If a robot's wrist overruns, it must land on something soft in the crotch of the forearm. The wrist and its load bring about 1.6 J, and the spinning drive adds to it, at either end of the tilt.

From the tilting axis: a steel plate faces the wrist 53 mm behind, 44 mm high and 56 mm wide. Its screw heads, 6 mm across, stand 23.5 mm to each side of the middle. Your part goes on this plate. The wrist casting has flanks 32 mm above and below its own centre line, straight lengthwise as far as 45 mm forward of the axis. Across their width they are crowned: 0.5 mm lower 10 mm from the middle and 2 mm lower at 19 mm, and the tapering nose trims their sides further toward the front. They should touch at 120.5 degrees from straight ahead, and metal must not meet before 124 degrees. In normal use the wrist's rear cap sweeps past at a radius of up to 49.5 mm. Oil mist is possible. We need 1,500 a year, and the piece is replaced after a hit.

One piece can serve both ends of travel if its top and bottom are shaped to the wrist's flanks. Each flank leans 30.5 degrees to the plate, so at 120.5 degrees the casting lands along the whole slope instead of digging in with an edge. Across the width it touches in the middle first, because it is crowned. At the pad's sides it still stands off by 1.6 mm or more, and the rubber gives only about 2.5 mm up to 124 degrees, so the middle takes most of the blow.

Between the flanks is a hollow of 50.3 mm radius about the tilting axis, in which the rear cap turns with 0.8 mm to spare. This leaves 2.7 mm of rubber in the middle and two ridges 5.7 mm high. The pad is 43 mm high, to fit the plate, and 34 mm wide, to lie between the screw heads.

Hard NBR, 90 Shore A, resists oil and takes the blow in a short travel. Sheet cannot give this profile, so the piece is compression moulded. The mould parts at the flat back, which is then glued to the plate. Whether the ridges absorb the full blow before 124 degrees is to be tested.

The model, in CadQuery:

```python
"""Wrist buffer. Each flank lies along the wrist casting at one end of J5, the tilting axis.

The glued back is at z = 0, z points toward the wrist and x is up. J5 runs along y at z = 53.
"""

import cadquery as cq

FLANGE = 75  # J5 to the tool face
WRIST_BUFFER, WRIST_BUFFER_R = (43, 34), 50.3  # between the forearm's cheeks; the wrist cap turns in its hollow
WRIST_STOP = 120.5
FOREARM_CROTCH = -55
BUFFER_PLATE_T = 2
WRIST_HALF = 31

length, width = WRIST_BUFFER
axis = -FOREARM_CROTCH - BUFFER_PLATE_T
j5 = cq.Workplane("XZ", origin=(0, 0, axis))

buffer = (
    cq.Workplane("XY")
    .box(length, width, axis, centered=(True, True, False))
    .cut(j5.circle(WRIST_BUFFER_R).extrude(width, both=True))
)
for way in (-1, 1):
    wrist = (
        j5.transformed(rotate=(0, 0, way * WRIST_STOP))
        .rect(2 * (WRIST_HALF + 1), 2 * FLANGE)
        .extrude(width, both=True)
    )
    buffer = buffer.cut(wrist)

result = buffer
```
